- The lower skin of a drone's parcel pod. It keeps out wind and rain; a metal frame inside carries parcel and landing gear.
- Datum: the seam with the upper skin, z = 0, z measured downward; x forward from the rotors' centre.
- The upper skin has the same outer form: flat rear end at x = -205, 280 mm wide, narrowing from x = 152 to a round nose at x = 355.
- Both skins are open at the rear end, where the parcel goes in. A 2.5 mm metal door frame is bonded inside the mouth, its rear face at x = -205, and a door closes against its gasket.
- The frame's flanges lie flat inside at z = 131.7. Six 10 mm spacers pass through the skin at x = ±144, y = -55, 0 and 55.
- A flush hatch, 149 x 113 mm with rounded corners, is centred at x = -15.
- Two sensors look straight down at x = 290, y = ±13, and need 14 mm of free view each.
- Sun, rain, gravel. 100 a year.

A large, light skin at a hundred a year is a job for thermoforming, since its tool costs far less than a mould for a piece 560 mm long. ASA stands the sun. Because the upper skin has the same outer form, one raised tool makes both, and they differ only in their cut-outs.

The wall is 1.3 mm. That is enough because the frame takes the loads. The sides lean 3 degrees so that the skin leaves the tool, and the long edges have a 15 mm radius so that the sheet doesn't thin out there.

With the frame's flanges at 131.7 mm, the skin's outside comes to 133 mm. The six holes are 10.5 mm wide, so the spacers pass through freely and the screws clamp only metal, never plastic that would creep.

The hatch opening is 150 x 114 mm, a seam of 0.5 mm all round. The sensor windows are 16 mm, with 1 mm to spare on each side. Holes are drilled, and the hatch opening is routed after trimming.

CAD program (build123d, mm):

```python
"""Pod lower."""

import math
from functools import cache
from build123d import *

FORM_DRAFT = 3
TRIM = 0.15  # a formed shell's trimmed edge stays this far from what it meets
POD_WALL = 1.3
POD_BACK, POD_SEAM = -205, 0.16  # the flat end, and the glue line between the halves
POD_ROWS = [(152, 140, 133, 15), (175, 139.5, 132, 17), (205, 136, 127.5, 23), (252, 126, 116, 38), (302, 102, 91, 48), (332, 70, 62, 44), (348, 39, 35, 30), (355, 6, 5.6, 5)]
_, POD_W, POD_H, POD_R = POD_ROWS[0]
NECK_D = 10
SENSOR_X = 290
SENSOR_Y = 13
LENS_D = 12
HATCH_X = -15
HATCH_L = 150
HATCH_W = 114
HATCH_R = 12
SADDLE_X = 144
SADDLE_SCREWS = (-55, 0, 55)


def tan(degrees):
    return math.tan(math.radians(degrees))


def even(rows, count):
    """Rows at even steps on smooth curves through the given ones."""
    steps = [math.hypot(b[0] - a[0], max(abs(v - u) for u, v in zip(a[1:3], b[1:3]))) for a, b in zip(rows, rows[1:])]
    rates = [[(v - u) / h for u, v in zip(a, b)] for a, b, h in zip(rows, rows[1:], steps)]
    slopes = [rates[0], *([2 * p * q / (p + q) if p * q > 0 else 0 for p, q in zip(a, b)] for a, b in zip(rates, rates[1:])), rates[-1]]
    out = []
    for i in range(count):
        s, k = i * sum(steps) / (count - 1), 0
        while k < len(steps) - 1 and s > steps[k]:
            s, k = s - steps[k], k + 1
        t, h = s / steps[k], steps[k]
        out.append([(1 + 2 * t) * (1 - t) ** 2 * a + t * (1 - t) ** 2 * h * p + t * t * (3 - 2 * t) * b + t * t * (t - 1) * h * q
                    for a, b, p, q in zip(rows[k], rows[k + 1], slopes[k], slopes[k + 1])])
    return out


def inset(rows, wall, sizes):
    """The rows of a body one wall smaller; the given number of sizes follows each row's station."""
    out = []
    for k, row in enumerate(rows):
        a, b = rows[max(k - 1, 0)], rows[min(k + 1, len(rows) - 1)]
        slopes = [(b[i] - a[i]) / (b[0] - a[0]) for i in range(1, sizes + 1)]
        shift = wall * slopes[0] / math.hypot(1, slopes[0])
        out.append((row[0] + shift, *(size + s * shift - wall * math.hypot(1, s) for size, s in zip(row[1:], slopes)), *row[sizes + 1:]))
    return out


def pod_section(half, high, radius):
    with BuildSketch() as section:
        Polygon((half + 10 * tan(FORM_DRAFT), -10), (half - high * tan(FORM_DRAFT), high), (high * tan(FORM_DRAFT) - half, high), (-half - 10 * tan(FORM_DRAFT), -10), align=None)
        fillet(section.vertices().group_by(Axis.Y)[-1], radius)
    return section.sketch


@cache
def pod_body(wall):
    """Half the pod, with a skirt past the seam and past the door."""
    rows = [(POD_ROWS[0][0], POD_W - wall, POD_H - wall, POD_R)] + inset(even(POD_ROWS, 14), wall, 2)[1:]
    sections = [Plane.YZ.offset(x) * pod_section(half, high, min(radius - wall, 0.88 * high)) for x, half, high, radius in rows]
    with BuildPart() as part:
        loft(sections)
        extrude(sections[0], amount=POD_BACK - 15 - POD_ROWS[0][0])
    return part.part


def hatch_outline(grow):
    with BuildSketch() as outline:
        with Locations((HATCH_X, 0)):
            RectangleRounded(HATCH_L + 2 * grow, HATCH_W + 2 * grow, max(HATCH_R + grow, 3))
    return outline.sketch


POD_FLOOR_HOLES = [(side * SADDLE_X, y, NECK_D + 0.5) for side in (1, -1) for y in SADDLE_SCREWS]
SENSOR_PLACES = [(SENSOR_X, y) for y in (-SENSOR_Y, SENSOR_Y)]
SENSOR_WINDOWS = [(x, y, LENS_D + 4) for x, y in SENSOR_PLACES]
holes = POD_FLOOR_HOLES + SENSOR_WINDOWS
hatch = True

with BuildPart() as part:
    add(pod_body(0))
    add(pod_body(POD_WALL), mode=Mode.SUBTRACT)
    with Locations((POD_BACK + TRIM, 0, POD_SEAM / 2)):
        Box(600, 300, 150, align=(Align.MIN, Align.CENTER, Align.MIN), mode=Mode.INTERSECT)
    for x, y, d in holes:
        with Locations((x, y)):
            Hole(d / 2)
    if hatch:
        extrude(hatch_outline(0), amount=2 * POD_H, mode=Mode.SUBTRACT)

result = part.part
```
